- Catches rain that enters the 6 mm gap between two neighbouring covers of an outdoor cabinet and leads it out at the bottom.
- Datum: x from the middle of the gap, y up from the cabinet's underside, z forward from the inside of its back.
- Covers: edges at x = ±3, inner faces at z = 149, side flanges reaching back to z = 138.5.
- Behind: a steel flange with its front at z = 131 and screw points at (-4, 80) and (-4, 585). A tie under the roof, in the same plane, has one at (5, 754). The screws are 4.8 mm, each with a nylon washer under its head, 10 mm across and 1 mm thick.
- Through this part the tie also holds the roof down against prying.
- Floor opening below: 30 wide, from z = 130 forward through the floor's front edge. Roof underside at y = 773.5; its front lip hangs down to y = 760, with its back at z = 152.5. A rail welded under the roof has its underside at y = 772 and a front leg, at z = 147.2 to 148.7, that hangs down to y = 750; both are notched 30 wide from z = 143.7 forward to let this part's edges in.
- It comes off from the front, since a busbar behind it is fitted first. The flange is notched for that busbar from y = 155 to 189; a steel cover for the notch is spot welded to this part's back and comes off with it.
- Quantity: 10,000 a year.

A plain channel does this with no seals but the nylon washers, which close its screw holes to the water. It is 1.5 mm galvanised steel, cut in a die because 10,000 a year pay for one, then folded on a brake, spot welded to the notch's cover and powder coated.

The channel is 28 mm wide and 17.7 mm deep outside. Its edges stop 0.3 mm behind the covers. The covers' flanges dip about 10 mm below those edges and stay 6 mm off the channel's floor, so water drips from them into the trough and cannot bridge back. Only at the three screws, whose heads stand 5 mm off that floor on their washers, is the gap down to 1 mm: a drop can bridge there, but it is still 8 mm inside the channel's sides and runs on down the trough.

It is 769 mm long. The lower end passes through the floor opening and drains outside; the upper end stops 4.5 mm under the roof and 3 mm under the rail, which leaves room to tilt it in behind the roof's lip.

Three 5.5 mm holes take the screws. Two hold it to the flange, and the third ties it to the roof.

The model, in FreeCAD:

```python
"""Gutter."""

import FreeCAD as App
import Part
from FreeCAD import Vector

DEPTH = 152
SHEET = 1.5
BEND = 2
PLAY = 0.3
FACE_H = DEPTH - SHEET
LIP_H = FACE_H - SHEET - PLAY
WALL_Y = 769
CLEAR = 5.5
GUTTER_W, GUTTER_H, GUTTER_SCREWS = 28, 131, [(-4, 80), (-4, 585), (5, 754)]  # two into the flange behind, one into the tie under the roof


def trough(width, bottom, r):
    """A block up to the lip, its two long lower edges rounded to r."""
    block = Part.makeBox(width, WALL_Y, LIP_H - bottom, Vector(-width / 2, 0, bottom))
    edges = [
        e for e in block.Edges
        if abs(e.CenterOfMass.z - bottom) < 0.01 and abs(e.CenterOfMass.y - WALL_Y / 2) < 0.01
    ]
    return block.makeFillet(r, edges)


def holes(d, places, start, end):
    return [Part.makeCylinder(d / 2, end - start, Vector(x, y, start)) for x, y in places]


outside = trough(GUTTER_W, GUTTER_H, BEND + SHEET)
inside = trough(GUTTER_W - 2 * SHEET, GUTTER_H + SHEET, BEND)
gutter = outside.cut(inside)
gutter = gutter.cut(holes(CLEAR, GUTTER_SCREWS, GUTTER_H - 1, LIP_H))

result = gutter
Part.show(result)
```
